A motor's encoder sits exposed on its rear end and needs a lid that survives dropped parcels. Measure depths rearward from the motor's rear face, positions from the shaft axis, seen from the motor's front.

- The motor's outline is a cross, 86 mm over lands 59 mm wide; the lid should continue it.
- A round ring on the rear face, 78 mm outside and 2.2 mm high, centres the lid.
- Four M4 x 20 pan-head screws at (24.4, 38.5) and every 90 degrees. Heads are 8 mm across and 3.1 high, seated at 14.7, and must not stand out behind.
- Round each screw a 6 mm collar, 1 mm high, takes the clamping. A foam seal fills the same 1 mm gap.
- Inside, parts reach 15.7 deep, within 36 mm of the axis; the middle ones turn.
- Total depth 21 mm at most. Indoors, IP20.
- 20,000 a year.

The lid takes knocks at the motor's far end, so I make it of metal, and as a die casting in A380 it needs no machining at all. Every side wall is therefore drafted: 1.3 degrees on the outline, 2.5 degrees or more inside.

The wall is 3.8 mm at the rim, which gives the foam a broad face. The opening is 78.4 mm across the lands and drops over the ring, which tapers from 78 mm at its foot, with about 0.3 mm a side. The back is 2.5 mm thick and its inner face lies at 16.5, 0.8 mm behind the deepest turning part. The whole lid ends at 19.

Each corner is set down 4.3 mm round its screw, so the 3.1 mm head lies 1.2 mm below the back. Under it a boss, 9 mm across at the rim, runs down to the collar and carries the clamping force straight through. The screw holes are cast, 4.5 mm at the rim and wider toward the back, so that the outer die half can draw.

The part in CadQuery (millimetres):

```python
"""Encoder cover, drawn in its place on the motor: the shaft's axis is z, the motor's rear face is at z = -118, and depth runs toward -z."""

import math
import cadquery as cq

FRAME = 86
LAND = 59
LAND_R = 3.5
RELIEF_R = 5
TIE_AT = (24.4, 38.5)  # one cover screw; the others follow every 90 degrees
OUTER_DRAFT = 1.3
INNER_DRAFT = 2.5
BODY_REAR = -118
COVER_REAR = -137
ROOT_R = 0.5  # at the foot of bosses and steps
COVER_WALL = 3.8
COVER_BACK = 2.5
COVER_BOSS_D = 9
COVER_HOLE = 4.5
COVER_STEP = 4.3
COVER_STEP_R = 6.4
COVER_EDGE_R = 0.8
GASKET_FITTED = 1
COVER_RIM = BODY_REAR - GASKET_FITTED


def lean(height, draft):
    """How far a wall with this draft moves over its height."""
    return abs(height) * math.tan(math.radians(draft))


def body_section(frame=FRAME):
    """The cross-shaped section, with corners relieved for the mounting bolts. A smaller frame gives its parallel curve."""
    inset = (FRAME - frame) / 2
    a, b = frame / 2, LAND / 2 - inset
    points = [
        (a, -b), (a, b), (b, b),
        (b, a), (-b, a), (-b, b),
        (-a, b), (-a, -b), (-b, -b),
        (-b, -a), (b, -a), (b, -b),
        (a, -b),
    ]
    reach = b + 0.01
    return (
        cq.Sketch()
        .polygon(points)
        .vertices(cq.selectors.BoxSelector((-reach, -reach, -1), (reach, reach, 1)))
        .fillet(RELIEF_R + inset)
        .reset()
        .vertices(">X or <X or >Y or <Y")
        .fillet(max(LAND_R - inset, 2))
        .reset()
    )


def drafted(outline, z, length, draft):
    """The outline at z, extruded by the signed length, and narrowing by the draft."""
    prism = cq.Workplane("XY").placeSketch(outline).extrude(abs(length), taper=draft)
    if length < 0:
        prism = prism.mirror("XY")
    return prism.translate((0, 0, z))


def taper_pin(d, z, length, draft=INNER_DRAFT):
    """A cone at the first cover screw that is d across at z and narrows over the signed length."""
    end_r = d / 2 - lean(length, draft)
    return (
        cq.Workplane("XZ")
        .polyline([(0, z), (d / 2, z), (end_r, z + length), (0, z + length)])
        .close()
        .revolve(360, (0, 0, 0), (0, 1, 0))
        .translate((TIE_AT[0], TIE_AT[1], 0))
    )


def corner_step(grow):
    """One of the four corners that are set down for the cover screws."""
    size = 4 * COVER_STEP_R + 2 * grow
    return (
        cq.Sketch()
        .push([(TIE_AT[0] + COVER_STEP_R, TIE_AT[1] + COVER_STEP_R)])
        .rect(size, size)
        .reset()
        .vertices()
        .fillet(COVER_STEP_R + grow)
        .reset()
    )


def cut_around(body, tool):
    """The body, with the tool cut from it every 90 degrees."""
    for k in range(4):
        body = body.cut(tool.rotate((0, 0, 0), (0, 0, 1), 90 * k))
    return body


def is_convex(edge, solid):
    """Whether the edge is a sharp outside corner of the solid."""
    middle = edge.positionAt(0.5)
    faces = edge.ancestors(solid, "Face").Faces()
    n1, n2 = faces[0].normalAt(middle), faces[-1].normalAt(middle)
    return n1.getAngle(n2) > 0.1 and not solid.isInside(middle + (n1 - n2) * 0.01)


def cover_cores():
    """What the moving die half forms inside the cover."""
    floor = COVER_REAR + COVER_BACK
    cores = (
        drafted(body_section(FRAME - 2 * COVER_WALL), COVER_RIM, floor - COVER_RIM, INNER_DRAFT)
        .faces("<Z")
        .edges()
        .fillet(1)
    )
    cores = cut_around(cores, drafted(corner_step(COVER_BACK), floor, COVER_STEP, 5))
    cores = cut_around(cores, taper_pin(COVER_BOSS_D, COVER_RIM, floor - COVER_RIM, -INNER_DRAFT))
    solid = cores.solids().val()
    return (
        cq.Workplane(obj=solid)
        .edges()
        .filter(lambda edge: edge.Center().z < COVER_RIM - 1 and is_convex(edge, solid))
        .fillet(ROOT_R)
    )


def cover_skin():
    """What the fixed die half forms: the outside, the corner steps and the screw holes."""
    step = (
        drafted(corner_step(0), COVER_REAR, COVER_STEP, INNER_DRAFT)
        .faces(">Z")
        .edges()
        .fillet(ROOT_R)
    )
    skin = (
        drafted(body_section(), COVER_RIM, COVER_REAR - COVER_RIM, OUTER_DRAFT)
        .faces("<Z")
        .edges()
        .fillet(COVER_EDGE_R)
    )
    skin = cut_around(skin, step)
    return cut_around(skin, taper_pin(COVER_HOLE, COVER_RIM, COVER_REAR - COVER_RIM, -1.5))


result = cover_skin().cut(cover_cores())
```
